Needed: a holder for a small daylight camera on top of a quadcopter's nose. Datum: the deck's upper face, below the camera's tilt axis; x left, y aft, in mm.
- Tilt axis 14 above the deck, with one M2 thread in each side of the camera.
- The camera is 19 wide and 19 high. It reaches 9 behind the axis; its lens, 14.2 across and rounded by 0.5 at the rim, reaches 16 ahead.
- Set by hand, at least 25° up and 25° down, with a firm stop at both ends. It must hold in flight; it weighs 9 g.
- The deck is aluminium, 2 thick, and reaches forward to y −10.5 in its middle, with 2.4 holes at (±12, 9.6) for screws from below.
- The camera's lead comes up through a slot in the deck, 10.5 × 9.5, centred at y 7.4, and mustn't chafe on it.
- A mast's foot, 27 wide and 8.5 high, begins at y 12.5. A groove in its front, 7.7 wide and 1.5 deep at the deck, takes the lead past the camera. The mast itself begins at y 14 and leans aft.
- 5,000 a year.

The camera itself makes the stops. At 30° up its heel comes down to 14 − 9 sin 30° − 9.5 cos 30° = 1.27 mm above the deck, so I make the foot that thick and they meet. At 30° down the lens meets the foot's front edge, 7.8 mm ahead of the axis. Its rim is then 15.5 sin 30° + 6.6 cos 30° + 0.5 = 13.97 mm below the axis, 0.03 mm off the deck, so either may take the push.

At 30° up the foot alone wouldn't be a firm stop. The heel bears only 3.0 mm behind the axis, and once the ears give √(9² + 9.5²) − 12.73 = 0.36 mm it rides over the foot. So a ridge crosses the foot from ear to ear, 1 mm high, with its aft top edge 1.3 mm behind the axis. The camera's underside then lands on that edge at 30° up, with a lever of 7 mm, and the ears would have to give √(9² + 9.5²) − √(1.3² + 11.73²) = 1.3 mm before it rode over.

Two ears clamp the camera. Each is a 1.5 mm web with a flange round its edge, which stiffens it for little weight. The holes are 2.1 mm, close on the M2 screws, because these are the trunnions and take a hand's push at the stops.

It is moulded in PA6, upright, with a slide on each side for the ear's recess and hole. The slides draw first: the flat seat round each hole stands 0.12 mm proud of the ear below it, and the ears spring outward by that as the core leaves. The ribs, the lip and the foot's edges slide on the mould too, and have 0.6° of draft. Two bosses take tapping screws from below, and a low rib stiffens each side of the foot, passing beside the mast. A lip 2.5 mm deep lines the slot and keeps the lead off the metal.

CAD program (FreeCAD, mm):

```python
"""Camera bracket. Two thin flanged ears on a flat foot, with a low rib along each side. Tilted fully up, the camera lands on a ridge across the foot; fully down, the lens meets the foot's front edge.

The brief's datum lies at (0, -98, 30) here.
"""

import math
import FreeCAD as App
import Part
from FreeCAD import Vector

CORNERS = ((1, -1), (-1, -1), (-1, 1), (1, 1))  # front left, front right, rear right, rear left
PILOT = 1.7
PLAY, DRAFT = 0.15, 0.6  # on each side of the lip in its slot; degrees on the ears' inner and outer faces, the ribs, the lip and the foot's edges
LINER_T, LINER_H = 1, 2.5  # the lip that keeps the lead off the deck's edges
ARM_T = 7
TOP_T = 2
CLEAR_HEIGHT = 35
FLOOR_Z = -ARM_T
ROOF_Z = FLOOR_Z + CLEAR_HEIGHT
TOP_Z = ROOF_Z + TOP_T
DAY_W = 19
DAY_PIVOT = (-98, 44)
DAY_BACK = 9
TILT_MOST = 30
EAR_T, EAR_RIM, EAR_RIM_W, EAR_HALF, EAR_TOP, EAR_SEAT, EAR_HOLE = 1.5, 1, 0.9, 6.3, 5, 5, 2.1  # a thin web with a flange round its edge
BRACKET_SCREW, BRACKET_BOSS, RAIL_X, RAIL_T, RAIL_H, RAIL_RUN = (12, -88.4), (4.4, 5.2), 15.2, 1.1, 2.9, (-101, -79)
BRACKET_FLOOR = DAY_PIVOT[1] - TOP_Z - DAY_BACK * math.sin(math.radians(TILT_MOST)) - DAY_W / 2 * math.cos(math.radians(TILT_MOST))  # the camera's heel meets it at full tilt
RIDGE_W, RIDGE_H = 2, 1  # across the foot: without it the heel would ride over
DAY_LENS_R = 7.1
DAY_WAY = (10.5, 9.5, 3)
DAY_WAY_Y = -90.6
MAST_Y = -80
MAST_D = 8
MAST_FOOT = (27, 9.5, 8.5)


def sin(degrees):
    return math.sin(math.radians(degrees))


def cos(degrees):
    return math.cos(math.radians(degrees))


def tan(degrees):
    return math.tan(math.radians(degrees))


def four(x, y):
    return [(sx * x, sy * y) for sx, sy in CORNERS]


def outline(corners, z=0, inset=0):
    """A closed wire at height z through (x, y) or (x, y, corner radius), moved inward by the inset."""
    points, bends = [Vector(c[0], c[1], z) for c in corners], []
    for k, (here, corner) in enumerate(zip(points, corners)):
        back, on = (points[k - 1] - here).normalize(), (points[(k + 1) % len(points)] - here).normalize()
        radius, half = corner[2] if len(corner) > 2 else 0, back.getAngle(on) / 2
        inward = (back + on).normalize()
        tip = here + inward * (inset / math.sin(half))
        radius = radius - inset if radius else 0
        run = radius / math.tan(half)
        bends.append((tip + back * run, tip + inward * (radius / math.sin(half) - radius), tip + on * run))
    edges = []
    for (start, middle, end), following in zip(bends, bends[1:] + bends[:1]):
        if (end - start).Length > 1e-6:
            edges.append(Part.Arc(start, middle, end).toShape())
        edges.append(Part.LineSegment(end, following[0]).toShape())
    return Part.Wire(edges)


def oblong(width, length, radius=0, x=0, y=0):
    """The corners of a rectangle, for an outline."""
    return [(x + u, y + v, radius) for u, v in reversed(four(width / 2, length / 2))]


def drafted(z, corners, length, draft=DRAFT):
    """A prism that narrows as it leaves the height z; a negative length runs downward."""
    return Part.makeLoft([outline(corners, z), outline(corners, z + length, abs(length) * tan(draft))], True, True)


def across(x, corners, thickness):
    """A prism along x, which starts at x: its corners are the side view's (y, z)."""
    prism = Part.Face(outline(corners)).extrude(Vector(0, 0, thickness))
    prism.Placement = App.Placement(Vector(x, 0, 0), App.Rotation(Vector(1, 1, 1), 120))
    return prism


def liner(way, y):
    """The outside and the inside of a lip that lines that cable way."""
    return [oblong(way[0] - 2 * inset, way[1] - 2 * inset, way[2] - inset, y=y) for inset in (PLAY, PLAY + LINER_T)]


def ear_outline(inset=0, foot=TOP_Z):
    (y, z), half = DAY_PIVOT, EAR_HALF - inset
    return [(y - half - 0.4, foot, inset), (y + half + 0.8, foot, inset), (y + half - 0.4, z + EAR_TOP - inset, half - 0.8), (y - half + 0.2, z + EAR_TOP - inset, half - 0.8)]


def ear_recess():
    return ear_outline(EAR_RIM_W, TOP_Z + RAIL_H + 0.3)


inner, (pivot_y, pivot_z), deck, (boss_d, boss_h) = DAY_W / 2, DAY_PIVOT, TOP_Z + BRACKET_FLOOR, BRACKET_BOSS
front, back = pivot_y - ((pivot_z - deck) * cos(TILT_MOST) - DAY_LENS_R) / sin(TILT_MOST), MAST_Y + MAST_D / 2 - MAST_FOOT[1] - 0.3
outer, lean = inner + EAR_T + EAR_RIM, (pivot_z + EAR_TOP - TOP_Z) * tan(DRAFT)
outside, inside = liner(DAY_WAY, DAY_WAY_Y)
flare = BRACKET_FLOOR * tan(DRAFT)  # the foot's edges spread by this toward the deck
ridge = pivot_y + DAY_BACK * cos(TILT_MOST) - DAY_W / 2 * sin(TILT_MOST) - RIDGE_H / tan(TILT_MOST)  # its aft top edge, which meets the camera's underside at full tilt

ear = across(inner - 1, ear_outline(), EAR_T + EAR_RIM + 2)
section = [
    Vector(inner, 0, TOP_Z),
    Vector(outer + lean / 2, 0, TOP_Z),
    Vector(outer - lean / 2, 0, pivot_z + EAR_TOP + 0.1),
    Vector(inner + lean, 0, pivot_z + EAR_TOP + 0.1),
]
ear = ear.common(Part.Face(Part.makePolygon(section + section[:1])).extrude(Vector(0, 2 * pivot_y, 0)))
ear = ear.fuse(Part.makeCylinder(EAR_SEAT / 2, EAR_T / 2, Vector(inner, pivot_y, pivot_z), Vector(1, 0, 0)))  # a flat seat, which the camera is clamped on
ear = ear.cut(across(inner + EAR_T, ear_recess(), 2 * EAR_RIM))
ear = ear.cut(Part.makeCylinder(EAR_HOLE / 2, 3 * EAR_T, Vector(inner - 1.5 * EAR_T, pivot_y, pivot_z), Vector(1, 0, 0)))  # the screw is the camera's trunnion

# the rib, which narrows upward
rib = across(RAIL_X - RAIL_T - 1, [(RAIL_RUN[0], TOP_Z), (RAIL_RUN[1], TOP_Z), (RAIL_RUN[1] - 0.5, TOP_Z + RAIL_H, 0.8), (RAIL_RUN[0] + 2, TOP_Z + RAIL_H, 0.8)], RAIL_T + 2)
rib = rib.common(drafted(TOP_Z, oblong(RAIL_T, 2 * (RAIL_RUN[1] - RAIL_RUN[0]), 0, RAIL_X - RAIL_T / 2, pivot_y), RAIL_H + 1))

screw = Vector(*BRACKET_SCREW, TOP_Z)
boss = Part.makeCone(boss_d / 2, boss_d / 2 - boss_h * tan(1), boss_h, screw)
foot = drafted(TOP_Z, [(-1, front - flare), (outer + 0.5, front - flare, 1), (RAIL_X, RAIL_RUN[0]), (RAIL_X, back), (-1, back)], BRACKET_FLOOR)  # the foot's halves overlap in the middle
half = foot.fuse(ear).fuse(rib).fuse(boss).removeSplitter()
half = half.cut(Part.makeCylinder(PILOT / 2, boss_h, screw))

bracket = half.fuse(half.mirror(Vector(0, 0, 0), Vector(1, 0, 0))).removeSplitter()
bracket = bracket.fuse(across(-inner - 1, [(ridge - RIDGE_W - 0.1, TOP_Z), (ridge + 0.1, TOP_Z), (ridge, deck + RIDGE_H), (ridge - RIDGE_W, deck + RIDGE_H)], 2 * inner + 2))  # the upper stop, from ear to ear
bracket = bracket.fuse(drafted(TOP_Z, outside, -LINER_H)).removeSplitter()
bracket = bracket.cut(drafted(TOP_Z - LINER_H, inside, LINER_H + BRACKET_FLOOR + 1))  # the camera's lead

result = bracket.removeSplitter()
Part.show(result)
```
